- Locks a folding arm straight and takes the play out of its hinge. A gloved hand works it, with no tools.
- Datum: the hinge pivot, measured outward along the arm.
- The closed hinge halves form a cone with 7° of slope a side, 49.1 mm across at 18 mm, ending at 32 mm. The sleeve must clear that end to free the fold.
- The folding half has an M45 × 3 outside thread from 36 to 47 mm, then a 40 mm neck.
- A snap ring 43.6 mm across, at 66.5 mm, must stop the sleeve after 15.5 mm of travel.
- A separate ring closes the sleeve at 70 mm, on three 2.2 mm tapping screws at 24.6 mm radius.
- The hinge's ears end at 16 mm.
- The pivot carries the arm's 55 N m of lift.
- Mud, spray, swelling from moisture, 2,500 lockings.
- 8,000 a year.

Its shape has to grip, wedge and screw, and the pivot takes the lift, so glass-filled nylon is strong enough and doesn't corrode. I mould it with stock in the bore. Cone and thread are then cut in one chucking after the nylon has taken up moisture, so they share an axis.

The sleeve is 52 mm long and starts at 18 mm. Its cone is bored 2.3 mm past the end of the hinge's cone. It can therefore advance 2 mm as things wear, which takes up 2 × 2 × tan 7° = 0.49 mm on the diameter.

Behind the thread, a 2 mm shoulder with a 41.4 mm bore passes the neck but not the snap ring. It stops the sleeve with its mouth at 33.5 mm, 1.5 mm clear of the joint. Beyond the shoulder the end is cored to about 48 mm to pass over the ring, with three small bosses for the screws. Each panel has eight flutes, which puts a crest outside each boss. With nine, a flute would lie there; the boss would break through its bottom by 0.2 mm, and the step where this ridge begins would catch in the mould. Eight leave at least 1.3 mm of nylon outside the screws' holes.

Six panels of fine flutes give grip, and a 57 mm lip thickens the mouth, where the cone tries to burst it.

The part in CadQuery (millimetres):

```python
"""Lock sleeve. Lock sleeve; z runs outward along the arm from its mouth: cone, thread, and a shoulder that meets the stop ring when the joint is clear."""

import math
import cadquery as cq

MACHINING, LEAD_IN = 0.4, 0.5
LOCK_D = 45
TONGUE_END = 32
CONE_D = 49.1
CONE_ANGLE = 7
TAKE_UP = 2  # the sleeve can go so much further onto its cone, which takes up 0.49 on the diameter for scatter, moisture and wear
SLEEVE_START, SLEEVE_END, SLEEVE_D, SLEEVE_PANEL_D, SLEEVE_LIP = 18, 70, 53.5, 55.5, (57, 3)
SLEEVE_PANELS, PANEL_ANGLE, PANEL_FLUTES, FLUTE_DEPTH, SLEEVE_DRAFT = 6, 40, 8, 0.7, 0.6  # eight flutes put a crest outside each screw boss, which would break through a flute
SLEEVE_SHOULDER, SLEEVE_BORE, SLEEVE_MINOR, SLEEVE_CORE, SLEEVE_BOSS_D, RING_PILOT = (31, 33), 41.4, 42, 48, 4.6, 1.8
RING_SCREW_R = 24.6
RING_SCREW_ANGLES = (0, 120, 240)


def sin(angle):
    return math.sin(math.radians(angle))


def cos(angle):
    return math.cos(math.radians(angle))


def tan(angle):
    return math.tan(math.radians(angle))


def turned(x, y, angle):
    return x * cos(angle) - y * sin(angle), x * sin(angle) + y * cos(angle)


SLEEVE_CONE_END = TONGUE_END + TAKE_UP + 0.3


def cone_radius(x):
    return CONE_D / 2 - (x - SLEEVE_START) * tan(CONE_ANGLE)


def fluted_plan(shrink, z):
    """Six fluted panels between plain lands."""
    land, panel = SLEEVE_D / 2 - shrink, SLEEVE_PANEL_D / 2 - shrink
    step, pitch = PANEL_ANGLE / (2 * PANEL_FLUTES), 360 / SLEEVE_PANELS
    plan = cq.Workplane("XY", origin=(0, 0, z))
    for k in range(SLEEVE_PANELS):
        start = k * pitch - PANEL_ANGLE / 2
        teeth = [turned(panel - FLUTE_DEPTH * (i % 2), 0, start + i * step) for i in range(2 * PANEL_FLUTES + 1)]
        plan = plan.polyline([turned(land, 0, start - step), *teeth, turned(land, 0, start + PANEL_ANGLE + step)])
        plan = plan.threePointArc(turned(land, 0, (k + 0.5) * pitch), turned(land, 0, start + pitch - step))
    return plan.close().val()


cast = False

length, cone, (shoulder, top) = SLEEVE_END - SLEEVE_START, SLEEVE_CONE_END - SLEEVE_START, SLEEVE_SHOULDER
stock = MACHINING * cast
if cast:  # drafted, with stock for the thread
    nut = [(SLEEVE_MINOR / 2 - 0.05, cone + 1.3), (SLEEVE_BORE / 2, shoulder)]
else:
    nut = [(LOCK_D / 2, cone + 0.05), (LOCK_D / 2, shoulder), (SLEEVE_BORE / 2, shoulder)]
bore = [(CONE_D / 2 + LEAD_IN - stock, 0), (cone_radius(SLEEVE_START + LEAD_IN) - stock, LEAD_IN), (cone_radius(SLEEVE_CONE_END) - stock, cone), *nut,
        (SLEEVE_BORE / 2, top), (SLEEVE_CORE / 2 - 0.3, top), (SLEEVE_CORE / 2, length)]

body = cq.Solid.makeLoft([fluted_plan(0, 0), fluted_plan(length * tan(SLEEVE_DRAFT), length)], True)
lip = cq.Workplane("XY").circle(SLEEVE_LIP[0] / 2).extrude(SLEEVE_LIP[1])
hollow = cq.Workplane("XZ").polyline([(0, 0), *bore, (0, length)]).close().revolve(360, (0, 0), (0, 1))
sleeve = cq.Workplane(obj=body).union(lip).cut(hollow)

screws = [turned(RING_SCREW_R, 0, angle) for angle in RING_SCREW_ANGLES]
for x, y in screws:
    boss = cq.Solid.makeCone(SLEEVE_BOSS_D / 2, SLEEVE_BOSS_D / 2 - 0.2, length - top, pnt=cq.Vector(x, y, top))
    pilot = cq.Solid.makeCone(RING_PILOT / 2 - 0.06, RING_PILOT / 2, 6, pnt=cq.Vector(x, y, length - 6))
    sleeve = sleeve.union(cq.Workplane(obj=boss)).cut(cq.Workplane(obj=pilot))

result = sleeve
```
